Fixed foot of a 60 kg palletizing robot. Origin: waist axis at floor level, x forward, millimetres.

- Waist reducer: seat at z 120, register 260 across and 4 deep, twelve M16 screws from below on a 216 circle. Tilt 4.4 kN·m at rest, up to 19 kN·m when the arm strikes its shoulder stop; peak torque 4.6 kN·m.
- Cable tube, 70 across, through the seat; four M5 from below on an 86 circle. Its cables loop underneath and run back to the connector plate.
- Connector plate, 416 by 146, centred at x −464, z 77, its top leaning 10° forward; eight M5 at ±66 and ±198 across, ±62 high.
- Stop pin, 32 across, at x −326; its bush stands at z 164. A crash pushes it sideways with 106 kN, 36 higher up.
- Fork pockets: M12 threads at x ±225, ±275, ±325, y ±320, on z 18.
- The turntable sweeps above z 170 within radius 350.
- Into the deck from below: M12 grease outlet at x −66, y −38; M5 earth screw at x −66, y 36; M8 cable clamp at x −140, y 112.
- An 8 mm pin at x −211, y −148, in the face at z 148, sets the waist to zero.
- On the −y wall: rating plate at x −246, z 98, with four M3; cover of the drain hole at x −380, z 64, with two M5.
- Concrete floor, M20 anchors; a 3 mm cover closes the underside.
- Dusty hall; 300 a year.

The base must join a round reducer seat to a wide footing and leave a cable room beneath. That is a hollow shape, so I sand cast it in ductile iron, sole down, over one large core that also forms the connector window.

A cone spreads the load from the 452 mm column into the feet. Most walls are about 10 mm. The deck is 22 mm thick under the reducer screws and 17 mm around them, enough to feed the column's foot as it solidifies.

Eight anchor holes of 22 mm lie near the edges of the feet. Across 630 mm, the tilt at rest pulls 4,400 / 0.63 = 7 kN on two anchors, even if the others do nothing. The arm's blow on its shoulder stop pulls 19,000 / 0.63 = 30 kN on them, so each anchor must hold a pull of 15 kN. A crash on the stop pin twists the base with 106 × 0.326 = 35 kN·m. Shared by all eight anchors, at least 0.37 m from the waist axis, that pushes each sideways with 35 / (8 × 0.37) = 12 kN, which it must hold too.

The stop pin sits 56 mm deep in a 66 mm boss, backed by a rib across the cable tunnel. The crash load averages 106,000 / (32 × 56) = 59 MPa in the bore and is several times that at its mouth, so the bore is inspected whenever a pin is renewed.

Only seats, pads, rim, sole and holes are machined.

The part in build123d (millimetres):

```python
"""Base."""

import math
from functools import cache
from typing import NamedTuple
from build123d import *

DRAFT, STOCK, LEAD = 1.5, 3, 0.8  # castings: draft, machining stock, lead-in of seats
PITCH = {3: 0.5, 4: 0.7, 5: 0.8, 6: 1, 8: 1.25, 10: 1.5, 12: 1.75, 16: 2}
CLEAR = {3: 3.4, 4: 4.5, 5: 5.5, 6: 6.6, 8: 9, 10: 11, 12: 13.5, 16: 17.5, 20: 22}
MASTER_PIN = 8


class Reducer(NamedTuple):
    """Lengths run from the motor's side: rear spigot, flange, front of the case, nose of the carrier."""
    flange_d: float
    body_d: float
    carrier_d: float
    rear: float
    flange: float
    front: float
    nose: float
    case_pcd: float
    case_n: int
    case_m: int
    out_pcd: float
    out_n: int
    out_m: int
    ratio: float

    @property
    def out(self):
        return self.flange + self.front + self.nose


WAIST_RV = Reducer(352, 300, 260, 22, 30, 38, 12, 328, 18, 12, 216, 12, 16, 34.86)  # RV-200C size
SHOULDER_RV = Reducer(300, 252, 220, 30, 30, 50, 15, 276, 24, 10, 172, 16, 16, 162)  # RV-380N size
ELBOW_RV = Reducer(238, 202, 172, 30, 26, 34, 12, 221, 16, 8, 136, 12, 12, 145.6)  # RV-160N size
WRIST_RV = Reducer(165, 133, 110, 22, 18, 16, 8, 151, 12, 6, 60, 8, 8, 81)  # RV-42N size
REGISTER = 4
O_CORD = 2
O_GROOVE = (2.7, 1.5)
OUTPUT_SEAL = {WAIST_RV: 175, SHOULDER_RV: 103, ELBOW_RV: 103, WRIST_RV: 40}  # bores of the O-rings inside the carriers' bolt circles
GREASE_WAYS = {WAIST_RV: (152, 14), SHOULDER_RV: (80, 14), ELBOW_RV: (80, 14), WRIST_RV: (29, 5)}
FOOT_X, FOOT_Y, FOOT_T, FOOT_PAD = 360, 390, 15, 18
SOLE, COUNTERSINK = 3, 9  # the bottom cover's thickness, and the seats of its ISO 10642 screws
COLUMN_R, COLUMN_TOP, CONE_R, CONE_TOP, BASE_WALL = 226, 166, 292, 126, 10
DECK_UNDER, DECK_TOP, BASE_ROOF = 98, 120, 99  # the deck is thick enough to feed the column's foot
BAY_W, BAY_Y, BAY_TOP = 244, 358, 104
TUNNEL_W, TUNNEL_TOP = 344, 148
BOX_W, BOX_TOP, BOX_FRONT, BOX_BACK, BOX_LEAN, BOX_WALL = 430, 154, -352, -478, 10, 18
STOP_X, STOP_PAD, STOP_BOSS, STOP_SEAT = -326, 164, 66, 56
STOP_PIN = 32
HUMP_TOP, HUMP_THREADS = 178, [(-390, 55), (-410, 5)]
MARK_POST, MARK_POST_TOP = (-381, -166), 214
BUNDLE_AT = (-140, 112)
POCKET_X = 275
POCKET_Y = 418
POCKET_SCREWS = [(-50, -98), (0, -98), (50, -98)]
PLATE_V = 78
WINDOW = (372, 102)
RATING, RATING_AT = (84, 44, 1), (-246, 98)
SIDE_COVER_AT = (-380, 64)
DRAIN_ANGLE, DRAIN_ELBOW = 210, (12, 15, 22)  # the waist's grease outlet; its fitting's thread, height and reach
WAIST_MASTER = (258, 215)
TUBE_D = 70
TUBE_PCD = 86
UP = (0, 0, 1)
DOWN = (0, 0, -1)
NEAR = (0, -1, 0)
FORE = (1, 0, 0)
SLOPE = math.tan(math.radians(DRAFT))


def polar(r, angle, centre=(0, 0)):
    return centre[0] + r * math.cos(math.radians(angle)), centre[1] + r * math.sin(math.radians(angle))


def ring(pcd, count, z, start=0, centre=(0, 0)):
    return [(*polar(pcd / 2, start + 360 * k / count, centre), z) for k in range(count)]


def grid(wide, high, z, centre=(0, 0)):
    return [(centre[0] + i * wide / 2, centre[1] + j * high / 2, z) for i in (-1, 1) for j in (-1, 1)]


def moved(plane, points):
    return [tuple(plane.from_local_coords(p)) for p in points]


BOX_FACE = Plane((BOX_BACK, 0, 0), NEAR, (-math.cos(math.radians(BOX_LEAN)), 0, math.sin(math.radians(BOX_LEAN))))
PANEL = Plane(BOX_FACE.from_local_coords((0, PLATE_V, 0)), NEAR, BOX_FACE.z_dir)


def wall_face(width, at):
    """A place on the drafted near wall of the base."""
    return Plane((at[0], -width / 2 + (at[1] + STOCK - SOLE) * SLOPE, at[1]), FORE, (0, -1, SLOPE))


class Holes(NamedTuple):
    """kind: drill, countersunk, blind, ream, blind ream, tap (blind, drilled three pitches deeper) or tap through. sunk: counterbore. over: metal that may stand above the points."""
    name: str
    points: list
    into: tuple
    d: float
    depth: float
    kind: str = "drill"
    sunk: tuple = (0, 0)
    over: float = 0

    def solids(self):
        steps = [(self.d, self.depth)] + [self.sunk] * bool(self.sunk[0])
        steps += [(self.d - PITCH[self.d], self.depth + 3 * PITCH[self.d])] if self.kind == "tap" else []
        way = Vector(self.into)
        cones = [Solid.make_cone(COUNTERSINK / 2, 0, COUNTERSINK / 2, Plane(p, z_dir=way)) for p in self.points if self.kind == "countersunk"]
        return [Solid.make_cylinder(d / 2, deep + self.over, Plane(Vector(p) - way * self.over, z_dir=way)) for p in self.points for d, deep in steps] + cones

    def heads(self, frame=Location(), lift=0):
        """Where the screws' heads bear."""
        way = Vector(self.into)
        return [frame * Plane(Vector(p) + way * (self.sunk[1] - lift), z_dir=-way).location for p in self.points]


class Seat(NamedTuple):
    """A round face or bore, cut from its floor outward. A fit has a lead-in at its mouth."""
    name: str
    at: tuple
    out: tuple
    d: float
    height: float
    fit: bool = False

    def solids(self):
        plane = Plane(self.at, z_dir=self.out)
        mouth = [Solid.make_cone(self.d / 2 - 1, self.d / 2 + LEAD, LEAD + 1, plane.offset(self.height - LEAD - 1))] if self.fit else []
        return [Solid.make_cylinder(self.d / 2, self.height, plane), *mouth]


class Flat(NamedTuple):
    """A pad that is faced all over."""
    name: str
    at: tuple
    out: tuple
    along: tuple
    length: float
    width: float
    height: float = STOCK + 1

    def solids(self):
        plane = Plane(self.at, self.along, self.out)
        return [Solid.make_box(self.length, self.width, self.height, Plane(plane.from_local_coords((-self.length / 2, -self.width / 2, 0)), self.along, self.out))]


class Groove(NamedTuple):
    """The groove in a face for an O-ring of this bore."""
    name: str
    at: tuple
    out: tuple
    bore: float

    def solids(self):
        r, (wide, deep) = (self.bore + O_CORD) / 2, O_GROOVE
        return [lathe([(r - wide / 2, -deep), (r + wide / 2, -deep), (r + wide / 2, 0), (r - wide / 2, 0)]).moved(Plane(self.at, z_dir=self.out).location)]


def machine(*features):
    if features:
        add([solid for feature in features for solid in feature.solids()], mode=Mode.SUBTRACT)


def outline(points, plane=Plane.XY):
    """A polygon whose corners (x, y, radius) are rounded."""
    points = points if sum(a[0] * b[1] - a[1] * b[0] for a, b in zip(points, [*points[1:], points[0]])) > 0 else points[::-1]
    corners, edges, ends = [Vector(p[0], p[1]) for p in points], [], []
    for k, p in enumerate(points):
        here, r = corners[k], p[2] if len(p) > 2 else 0
        a, b = (corners[k - 1] - here).normalized(), (corners[(k + 1) % len(points)] - here).normalized()
        half = math.acos(max(-1, min(1, a.dot(b)))) / 2
        ends.append((here + a * (r / math.tan(half)), here + b * (r / math.tan(half))))
        edges.append(Edge.make_three_point_arc(ends[-1][0], here + (a + b).normalized() * (r / math.sin(half) - r), ends[-1][1]) if r else None)
    sides = [Edge.make_line(ends[k - 1][1], ends[k][0]) if (ends[k - 1][1] - ends[k][0]).length > 1e-6 else None for k in range(len(points))]
    return Face(Wire([e for pair in zip(sides, edges) for e in pair if e is not None])).moved(plane.location)


def pad(x0, x1, y0, y1, r=0):
    return outline([(x0, y0, r), (x1, y0, r), (x1, y1, r), (x0, y1, r)])


def centred(size, r, at=(0, 0)):
    return pad(at[0] - size[0] / 2, at[0] + size[0] / 2, at[1] - size[1] / 2, at[1] + size[1] / 2, r)


def lathe(points, at=(0, 0)):
    """The body of revolution of a half section (r, z, radius)."""
    return Solid.revolve(outline(points, Plane.XZ), 360, Axis.Z).moved(Location((*at, 0)))


def drafted(face, start, end, edge=0, draft=DRAFT):
    """An outline that narrows from the level start to the level end, where its edge is rounded."""
    with BuildPart() as p:
        extrude(face, abs(end - start), taper=draft)
        if edge:
            fillet(p.faces().sort_by(Axis.Z)[-1].edges(), edge)
    return (p.solid() if end > start else p.solid().mirror(Plane.XY)).moved(Location((0, 0, start)))


def cup(r, mouth, floor, edge=4, at=(0, 0)):
    """A drafted round pocket or boss."""
    return lathe([(0, mouth), (r, mouth), (r - abs(mouth - floor) * SLOPE, floor, edge), (0, floor)], at)


def behind_panel(inset):
    return Solid.make_box(600, 400, 200, Plane(BOX_FACE.from_local_coords((-300, -100, -inset)), NEAR, BOX_FACE.z_dir))


def foot_outline():
    quarter = [(BAY_W / 2 - 10, BAY_Y - 14, 20), (205, FOOT_Y, 30), (FOOT_X, FOOT_Y, 22)]
    half = [(-FOOT_X, FOOT_Y, 22), (-205, FOOT_Y, 30), (10 - BAY_W / 2, BAY_Y - 14, 20), *quarter]
    return outline([*half, *((x, -y, r) for x, y, r in half[::-1])])


@cache
def base_skin():
    sole, w = SOLE - STOCK, BASE_WALL
    with BuildPart() as box:
        add(drafted(pad(BOX_BACK - 20, BOX_FRONT, -BOX_W / 2, BOX_W / 2, 11), sole, BOX_TOP, 5))
        add(behind_panel(0), mode=Mode.SUBTRACT)
    with BuildPart() as bays:
        add(drafted(pad(-BAY_W / 2, BAY_W / 2, -BAY_Y, BAY_Y, 8), sole, CONE_TOP - 6))
        for way in (1, -1):
            split(bisect_by=Plane((0, way * BAY_Y, BAY_TOP), FORE, (0, way * 0.1, 1)), keep=Keep.BOTTOM)
        fillet(bays.edges().filter_by(lambda e: e.center().Z > BAY_TOP - 1 and (abs(e.center().X) > 1 or abs(e.center().Y) > BAY_Y - 9)), 5)
    with BuildPart() as p:
        add(drafted(foot_outline(), sole, FOOT_T, 3))
        add(lathe([(0, sole), (CONE_R + 8, sole), (COLUMN_R + 1, CONE_TOP, 30), (COLUMN_R, COLUMN_TOP + STOCK), (0, COLUMN_TOP + STOCK)]))
        add([bays.part, box.part, drafted(pad(BOX_FRONT - 20, -110, -TUNNEL_W / 2, TUNNEL_W / 2, 14), sole, TUNNEL_TOP, 8)])
        add(drafted(pad(BOX_FRONT - 8, BOX_FRONT + 16, -BOX_W / 2 - 4, BOX_W / 2 + 4, 9), sole, BOX_TOP + 6, 3))  # band round the box
        add([drafted(pad(x - 76, x + 76, y - 42, y + 42, 10), FOOT_T - 4, FOOT_PAD + STOCK) for x, y, _ in grid(2 * POCKET_X, 2 * FOOT_Y - 94, 0)])
        add(cup(STOP_BOSS / 2, TUNNEL_TOP - 4, STOP_PAD + STOCK, 0, (STOP_X, 0)))
        add([drafted(centred((30, 32), 6, MARK_POST), BOX_TOP - 4, MARK_POST_TOP, 3), drafted(pad(-412, -362, -200, -140, 6), BOX_TOP - 5, 174, 4)])  # zero mark post
        add([drafted(pad(-438, -372, -128, -104, 7), BOX_TOP - 4, 188, 4), drafted(outline([(-440, -10, 20), (-372, -50, 20), (-372, 100, 20), (-440, 100, 20)]), BOX_TOP - 4, HUMP_TOP, 5, 25)])
        add(lathe([(0, DECK_TOP + REGISTER + STOCK), (146, DECK_TOP + REGISTER + STOCK), (150, DECK_TOP - 4), (COLUMN_R - w - 3, DECK_TOP - 4, 6),
                   (COLUMN_R - w - 1, COLUMN_TOP + STOCK), (0, COLUMN_TOP + STOCK)]), mode=Mode.SUBTRACT)  # the reducer's well
        add(cup(TUBE_D / 2 - STOCK, DECK_TOP + 10, DECK_UNDER - STOCK, 0), mode=Mode.SUBTRACT)
    return p.part


@cache
def base_room():  # connector box, tunnel, cable room and bays
    sole, w = SOLE - STOCK, BASE_WALL
    with BuildPart() as p:
        add(drafted(pad(BOX_BACK - 20, BOX_FRONT - w, w - BOX_W / 2, BOX_W / 2 - w, 10), sole, BOX_TOP - w, 5))
        add(behind_panel(BOX_WALL), mode=Mode.SUBTRACT)
        add(drafted(pad(BOX_FRONT - 40, -140, w - TUNNEL_W / 2, TUNNEL_W / 2 - w, 10), sole, DECK_UNDER - 6, 5))
        add(drafted(pad(BOX_FRONT - 42, -COLUMN_R - 2, w + 1 - TUNNEL_W / 2, TUNNEL_W / 2 - w - 1, 10), sole, TUNNEL_TOP - w, 5))
        add(lathe([(0, sole), (CONE_R - 4, sole), (COLUMN_R + 4, BASE_ROOF, 8), (134, BASE_ROOF), (130, DECK_UNDER - STOCK), (0, DECK_UNDER - STOCK)]))
        bay = drafted(pad(w - BAY_W / 2, BAY_W / 2 - w, COLUMN_R - 70, BAY_Y - w, 10), sole, BASE_ROOF - 2, 5)  # its roof thickens toward the deck, which feeds it
        add([bay, Rot(0, 0, 180) * bay])
        add([cup(STOP_BOSS / 2 + 2, BOX_TOP, STOP_PAD - STOP_SEAT - w, 6, (STOP_X, 0)), drafted(pad(STOP_X - 7, STOP_X + 7, -BOX_W / 2, BOX_W / 2), BOX_TOP, STOP_PAD - STOP_SEAT, 3)], mode=Mode.SUBTRACT)  # the stop pin's boss and rib
    return p.part


def base_window():
    return Solid.extrude(pad(-WINDOW[0] / 2, WINDOW[0] / 2, -WINDOW[1] / 2, WINDOW[1] / 2, 10).moved(PANEL.offset(1).location), -PANEL.z_dir * (BOX_WALL + 2))


PLATE_SCREWS = [(u, v, 0) for u in (-198, -66, 66, 198) for v in (-62, 62)]
RATING_FACE, SIDE_FACE = wall_face(TUNNEL_W, RATING_AT), wall_face(BOX_W, SIDE_COVER_AT)
RATING_SCREWS, SIDE_SCREWS = grid(RATING[0] - 10, RATING[1] - 10, 0), [(0, v, 0) for v in (-22, 22)]
POCKETS = [Location((i * POCKET_X, j * POCKET_Y, FOOT_PAD), 90 - 90 * j) for j in (-1, 1) for i in (-1, 1)]
BASE_CUTS = [
    Flat("SOLE", (-60, 0, SOLE), DOWN, FORE, 2 * FOOT_X + 140, 2 * FOOT_Y + 10),
    Holes("COVER THREADS", grid(464, 444, SOLE) + grid(270, 560, SOLE) + [(BOX_BACK + 10, y, SOLE) for y in (-140, 140)], UP, 4, 7, "tap"),
    Seat("SCREW FACE", (0, 0, DECK_UNDER), DOWN, 272, STOCK + 1),
    Holes("CARRIER SCREWS", ring(WAIST_RV.out_pcd, WAIST_RV.out_n, DECK_UNDER, 15), UP, CLEAR[WAIST_RV.out_m], DECK_TOP - DECK_UNDER + REGISTER + STOCK),
    Holes("TUBE THREADS", ring(TUBE_PCD, 4, DECK_UNDER, 45), UP, 5, 11, "tap"),
    Holes("EARTH THREAD", [(-66, 36, DECK_UNDER)], UP, 5, 11, "tap"),
    Holes("GREASE OUTLET", ring(GREASE_WAYS[WAIST_RV][0], 1, DECK_UNDER, DRAIN_ANGLE), UP, DRAIN_ELBOW[0], DECK_TOP - DECK_UNDER, "tap through"),
    Seat("TUBE BORE", (0, 0, DECK_TOP + 1), DOWN, TUBE_D, DECK_TOP - DECK_UNDER + 1, True),
    Seat("COLUMN RIM", (0, 0, COLUMN_TOP), UP, 2 * COLUMN_R + 4, STOCK + 1),
    Seat("DECK BOSS", (0, 0, DECK_TOP + REGISTER), UP, 300, STOCK + 1),
    Seat("CARRIER REGISTER", (0, 0, DECK_TOP), UP, WAIST_RV.carrier_d, REGISTER, True),
    Groove("CARRIER SEAL", (0, 0, DECK_TOP), UP, OUTPUT_SEAL[WAIST_RV]),
    Seat("STOP FACE", (STOP_X, 0, STOP_PAD), UP, STOP_BOSS + 2, STOCK + 1),
    Seat("STOP BORE", (STOP_X, 0, STOP_PAD - STOP_SEAT), UP, STOP_PIN, STOP_SEAT, True),
    Holes("ZERO PIN", [(*polar(*WAIST_MASTER), TUNNEL_TOP)], DOWN, MASTER_PIN, 12, "blind ream"),
    Holes("CLAMP THREAD", [(*BUNDLE_AT, BASE_ROOF)], UP, 8, DECK_TOP - 4 - BASE_ROOF, "tap through"),
    *[Flat("POCKET PAD", (x, y, FOOT_PAD), UP, FORE, 154, 86) for x, y, _ in grid(2 * POCKET_X, 2 * FOOT_Y - 94, 0)],
    Holes("POCKET THREADS", [p for place in POCKETS for p in moved(Plane(place), [(*s, 0) for s in POCKET_SCREWS])], DOWN, 12, FOOT_PAD - SOLE, "tap through"),
    Holes("ANCHORS", grid(630, 500, FOOT_T) + grid(340, 660, FOOT_T), DOWN, CLEAR[20], FOOT_T - SOLE, sunk=(40, 1), over=1),  # for M20
]
BASE_JIG = [
    Holes("PLATE THREADS", moved(PANEL, PLATE_SCREWS), tuple(-PANEL.z_dir), 5, 10, "tap"),
    Holes("RATING PLATE THREADS", moved(RATING_FACE, RATING_SCREWS), tuple(-RATING_FACE.z_dir), 3, 6, "tap"),
    Holes("SIDE COVER THREADS", moved(SIDE_FACE, SIDE_SCREWS), tuple(-SIDE_FACE.z_dir), 5, BASE_WALL + 1, "tap through"),
    Holes("DRAIN", moved(SIDE_FACE, [(0, 0, 0)]), tuple(-SIDE_FACE.z_dir), 12, BASE_WALL + 1),
    Holes("ACCESSORY THREADS", [(x, y, HUMP_TOP) for x, y in HUMP_THREADS], DOWN, 6, 10, "tap"),
]

with BuildPart() as p:
    add(base_skin())
    add([base_room(), base_window()], mode=Mode.SUBTRACT)
    machine(*BASE_CUTS, *BASE_JIG)

result = p.part
```
